This shaft carries 10 Nm from a door handle to the drive on a circuit breaker, and parts from the handle when the door opens. Heights count from the breaker's front. The drive's pinion has a 10.4 mm square hole from 32 to 40 mm, a 15 mm relief below it, and a 5 mm cross hole at 36 mm. A padlock plate with a 10.3 mm square hole lies from 40.1 to 43.1 mm and must be kept from sliding off. The door's coupling has a funnelled mouth at 71 mm, a 14.5 mm bore that ends at 103 mm, and a cross slot 4.4 mm wide from 71 to 86 mm. An interlock plate on the door lies from 68 to 70 mm. Its keyhole, a 22 mm hole with a slot 39 x 5.6 mm, must let the shaft's driving pin through only at OFF, so that the door stays barred at ON. The door may hang 3 mm off in any direction. Build 600 a year for indoor use.

I take 10 mm square C45 bar, sawn to 68 mm, turned down at a neck and zinc plated. The drawn square drives pinion and padlock plate as it is, and its 14.1 mm diagonal just enters the 14.5 mm bore.

Three 4 mm cross holes take spring pins. The one at 36 mm holds the shaft in the pinion. With 0.4 mm of play in a square 8 mm long, the shaft rocks about 3 degrees there, so its tip, 60 mm away, floats 3 mm each way. The pin at 79 mm drives in the coupling's slot. It is 35 mm long, so it also catches on the interlock plate and bars the door except at OFF. The pin at 45.5 mm stops the padlock plate.

The tip ends at 96 mm, 7 short of the bore's end, and has a 1.5 mm chamfer to slide down the funnel. With full corners the shaft cannot lean 3 degrees in the bore: from the funnel's end at 76 mm to the chamfer at 94.5 mm they have 0.36 mm of play, and 0.36 / 18.5 is 1.1 degrees. With the coupling held square, such a shaft takes about 1 mm of door offset, not 3. So the corners are turned down to 12 mm diameter from 70 to 92 mm, and only the 2.5 mm before the chamfer bear in the bore. At 92 mm the lean gives 56 x 0.4 / 8 = 2.8 mm, the play in the bore 0.18 mm, and that of the handle's spindle in its sleeve at least 0.1 mm, which makes the 3 mm. At the funnel's end the neck then sits up to 1 mm off the bore's axis, and has 1.25 mm of room. The coupling's slot must be widened from 4.4 to 5.8 mm, as the pin sits up to 0.85 mm off the coupling's axis. The keyhole's slot must grow too, from 5.6 to 6.5 mm, or the pin can catch at OFF: it now has 0.8 mm each side, and the wider coupling slot also lets the shaft lag the handle by 0.9 / 13.7, or 3.8 degrees, which moves the pin's ends 1.15 mm. At 6.5 mm they have 1.25 mm, and ON stays barred. I ask the designers of the coupling and the interlock plate for these two slots. Until the coupling has its wider one, the pin limits the door's offset to 43 x 0.05 + 0.2, or about 2.4 mm. Whether a tripped breaker still resets with this play in the handle must be tried. Torsion in the plain square is 10,000 / (0.208 x 10³) = 48 MPa. In the neck, taken as a 10 mm round, it is 10,000 / (0.196 x 10³) = 51 MPa. The holes raise it locally, which is why I prefer C45 to soft steel.

CAD program (CadQuery, mm):

```python
"""Drive shaft."""

import cadquery as cq

DEPTH = 600
DOOR_Y = -DEPTH / 2 - 5
SHAFT_SQUARE = 10
HASP_T = 3
HASP_Z = 40.1
DOG_AT = -19
SPRING_PIN_D = 4
SHAFT_LEAD = 1.5
SHAFT_NECK_D, SHAFT_NECK = 12, (70, 92)  # corners turned down, from and to, so that only the tip bears in the coupling and the shaft can lean
PLATE_Y = -60
BREAKER = (210, 327, 147)
DRIVE_Y = PLATE_Y - BREAKER[2]
SHAFT_ENDS = (28, DRIVE_Y - DOOR_Y - 2)
SHAFT_PINS = (36, DRIVE_Y - DOOR_Y + DOG_AT, HASP_Z + HASP_T + SPRING_PIN_D / 2 + 0.4)  # from the breaker's front: the pins of pinion, of coupling and interlock, and of the hasp

pin_holes = (
    cq.Workplane("YZ")
    .pushPoints([(0, z) for z in SHAFT_PINS])
    .circle(SPRING_PIN_D / 2)
    .extrude(SHAFT_SQUARE, both=True)
)

neck_corners = (
    cq.Workplane("XY")
    .workplane(offset=SHAFT_NECK[0])
    .rect(2 * SHAFT_SQUARE, 2 * SHAFT_SQUARE)
    .circle(SHAFT_NECK_D / 2)
    .extrude(SHAFT_NECK[1] - SHAFT_NECK[0])
)

result = (
    cq.Workplane("XY")
    .workplane(offset=SHAFT_ENDS[0])
    .rect(SHAFT_SQUARE, SHAFT_SQUARE)
    .extrude(SHAFT_ENDS[1] - SHAFT_ENDS[0])
    .faces(">Z")
    .edges()
    .chamfer(SHAFT_LEAD)
    .cut(pin_holes)
    .cut(neck_corners)
)
```
